- The free-rolling third wheel of a 0.4 kg robot car, in a swivelling fork.
- Its axle is a fixed, plain 4 mm steel pin, 12.5 mm above the floor.
- The fork's legs are 15 mm apart; the wheel must turn freely between them and stay central.
- Load: 20 N when a hand presses on the car, about 3 N when it drives.
- About 270 rpm at top speed, on hard floors, swivelling under load at each turn.
- No lubrication and no service.
- 20,000 a year, at toy cost.

Light load and low speed let the plastic run straight on the pin, without a bush. Polypropylene is cheap, slides dry on steel and moulds in one shot. The bore is narrowest in the middle, so a new wheel bears on only about 2 mm of the pin there. On that, 20 N is about 2.5 MPa, still far below polypropylene's yield of about 30 MPa, and the contact widens as the bore wears in.

The wheel is 25 mm in diameter. The hub is 14.6 mm wide, so its ends guide the wheel between the legs with 0.4 mm of play in all. The tread is narrower, 12.5 mm, and stays off the legs. It falls 0.7 mm toward its edges, so the wheel rolls on its middle and scrubs less when it swivels.

Rim and hub are joined by a 2.5 mm web, which avoids a thick core that would sink. The mould parts at mid-width, and everything is drafted from there: the bore is 4.2 mm in the middle and about 4.35 mm at the mouths. The parting line on the tread is held to 0.1 mm high.

CAD program (build123d, mm):

```python
"""Caster wheel."""

import math
from build123d import *

draft, least_draft = 1, 0.6
running_play = 0.2
lead_in = 0.3
fork_gap = 15
roller_d = 25
roller_w = 12.5
roller_crown = 0.7
roller_rim = 3.2
roller_web = 2.5
roller_hub_d = 8
roller_seam = (0.3, 0.1)  # width and height of the parting line round the tread
axle_d = 4


def tan(degrees):
    return math.tan(math.radians(degrees))


r, side, hub_side, bore_r = roller_d / 2, roller_w / 2, fork_gap / 2 - running_play, (axle_d + running_play) / 2
mouth_r = bore_r + hub_side * tan(least_draft)
with BuildPart() as wheel:
    with BuildSketch(Plane.XZ) as section:
        with BuildLine():
            for way in (1, -1):
                seam = [(r, 0), (r - roller_seam[1], way * roller_seam[0] / 2)]
                Line(*seam)
                TangentArc(seam[1], (r - roller_crown, way * side), tangent=(-tan(draft), way))
                Polyline(*[(x, way * z) for x, z in [(r - roller_crown, side), (r - roller_rim, side), (r - roller_rim - 0.3, roller_web / 2), (roller_hub_d / 2 + 0.2, roller_web / 2), (roller_hub_d / 2, hub_side), (mouth_r + lead_in, hub_side), (mouth_r, hub_side - lead_in), (bore_r, 0)]])
        make_face()
        fillet(section.vertices().filter_by_position(Axis.X, r - roller_crown - 0.01, r - roller_crown + 0.01), 1.2)
        fillet(section.vertices().filter_by_position(Axis.Y, -roller_web / 2, roller_web / 2).filter_by_position(Axis.X, mouth_r, r - 1), 0.8)
    revolve(axis=Axis.Z)

result = wheel.part
```
